Needed: 1,500 a year of the removable floor under a small quadcopter's electronics bay. Positions are from the frame's centre, x right, y toward the nose.

- It screws up against four post feet with M3 threads at (±17.5, 36) and (±17.5, −60). The feet are 4 mm above the ground, and the 1.65 mm screw heads must not touch it.
- The posts, 5.5 mm wide, have lips below the floor's level at y 40.2 and y −63.2, and the floor must pass up between them. A nose knock can put 200 N on one front screw.
- Two side walls, 1.5 mm thick, each have a 4 mm long tab at (±19.5, −9.5), to be located with easy play.
- A rear wall, 1.5 mm thick, centred on y −58.6, has two 4 mm feet at x ±9. It must not rattle. Its edge between the feet stands 0.1 mm lower than the post feet.
- It should be light.

The height sets the thickness: 4 mm less a 1.65 mm head leaves 2.35 mm, so I take 2 mm sheet. Carbon fibre and epoxy laminate, routed, is light, stiff and flat. If one front screw takes the whole 200 N, it bears on 3 x 2 mm of its hole, or 33 MPa.

The ears end at y 40 and −63, 0.2 mm short of the lips. Side-wall slots are 1.8 mm wide. Their outer edge lies at x 20.4, beyond the 20.25 mm ears, so the plate bulges to 22.3 mm there and keeps 1.9 mm outside the slot. The rear wall's slots are only 1.6 mm wide. Between the rear screws, 35 mm apart, the plate can spring over the 0.1 mm and clamp that wall.

Two chevron windows save mass. There is also a 5 mm hole on the centreline.

The part in FreeCAD (millimetres):

```python
"""Bottom plate."""

import math

import FreeCAD as App
import Part
from FreeCAD import Vector

BOTTOM_T = 2
THIN_T = 1.5
BRACKET_T, BRACKET_X = 5.5, 17.5
OUTER_X = BRACKET_X + BRACKET_T / 2
NOSE_SCREW_Y, TAIL_SCREW_Y = 36, -60
NOSE_EAR_Y, TAIL_EAR_Y = 40, -63
NOSE_EDGE_Y, TAIL_EDGE_Y = 36, -61.5
PLAY = 0.15  # a side, at tabs and recesses
INSIDE_R = 1.1  # inside corner for a 2 mm cutter
M3_CLEAR = 3.2
NOSE_EARS = [(OUTER_X, NOSE_EAR_Y, 1), (13.5, NOSE_EAR_Y, 2), (7, NOSE_EDGE_Y, 3)]
BULGE_X = 22.3
BOTTOM = [(8, TAIL_EDGE_Y, 3), (10.5, TAIL_EAR_Y, 2), (OUTER_X, TAIL_EAR_Y, 0.5), (OUTER_X, -19.5, 2), (BULGE_X, -16.5, 3),
          (BULGE_X, 10, 3), (OUTER_X, 13, 2), *NOSE_EARS]
CHEVRON = [(0, -10, 1), (8, -18.5, INSIDE_R), (11.5, -17.5, INSIDE_R), (4.8, 0, 1.5)]
CHEVRON_YS = (-10, -32.5)
VENT_D, VENT_Y = 5, -3.7
TAB_L, TAB_ROOT_R = 4, 0.8  # roots for a 1.5 mm cutter
SLOT_W = THIN_T + 2 * PLAY
SLOT_L = TAB_L + 2 * TAB_ROOT_R + SLOT_W
SNUG_SLOT_W = THIN_T + 0.1  # for the tail plate
RECESS_DEPTH = THIN_T  # the side wall lies flush with the post's outer face
SIDE_X = OUTER_X - RECESS_DEPTH
SIDE_TAB_Y = -9.5
TAIL_PLATE_Y = -58.6
TAIL_FOOT_X = 9
FRAME_SCREWS = [(side * BRACKET_X, y) for y in (NOSE_SCREW_Y, TAIL_SCREW_Y) for side in (1, -1)]


def symmetric(half):
    """The whole outline from its right half."""
    return half + [(-x, y, r) for x, y, r in reversed(half) if x]


def outline(corners):
    """A face through the corners, each rounded by its radius."""
    points = [Vector(x, y, 0) for x, y, _ in corners]
    arcs = []
    for i, (_, _, radius) in enumerate(corners):
        corner = points[i]
        back = (points[i - 1] - corner).normalize()
        ahead = (points[(i + 1) % len(points)] - corner).normalize()
        half_angle = back.getAngle(ahead) / 2
        reach = radius / math.tan(half_angle)
        middle = (back + ahead).normalize() * (radius / math.sin(half_angle) - radius)
        arcs.append((corner + back * reach, corner + middle, corner + ahead * reach))
    edges = []
    for i, (start, middle, end) in enumerate(arcs):
        edges.append(Part.LineSegment(arcs[i - 1][2], start).toShape())
        edges.append(Part.Arc(start, middle, end).toShape())
    return Part.Face(Part.Wire(edges))


def slot(length, width):
    """A round-ended face along x, centred on the origin."""
    x, r = (length - width) / 2, width / 2
    return Part.Face(Part.Wire([
        Part.LineSegment(Vector(-x, -r, 0), Vector(x, -r, 0)).toShape(),
        Part.Arc(Vector(x, -r, 0), Vector(x + r, 0, 0), Vector(x, r, 0)).toShape(),
        Part.LineSegment(Vector(x, r, 0), Vector(-x, r, 0)).toShape(),
        Part.Arc(Vector(-x, r, 0), Vector(-x - r, 0, 0), Vector(-x, -r, 0)).toShape(),
    ]))


up = Vector(0, 0, BOTTOM_T)
plate = outline(symmetric(BOTTOM)).extrude(up)

chevron = outline(symmetric(CHEVRON)).extrude(up)
cuts = [chevron.translated(Vector(0, y, 0)) for y in CHEVRON_YS]

side_slot = slot(SLOT_L, SLOT_W).extrude(up).rotated(Vector(0, 0, 0), Vector(0, 0, 1), 90)
cuts += [side_slot.translated(Vector(side * (SIDE_X + THIN_T / 2), SIDE_TAB_Y, 0)) for side in (1, -1)]

tail_slot = slot(SLOT_L, SNUG_SLOT_W).extrude(up)  # for the tail plate's feet
cuts += [tail_slot.translated(Vector(x, TAIL_PLATE_Y, 0)) for x in (TAIL_FOOT_X, -TAIL_FOOT_X)]

cuts += [Part.makeCylinder(M3_CLEAR / 2, BOTTOM_T, Vector(x, y, 0)) for x, y in FRAME_SCREWS]
cuts.append(Part.makeCylinder(VENT_D / 2, BOTTOM_T, Vector(0, VENT_Y, 0)))

result = plate.cut(cuts)
Part.show(result)
```
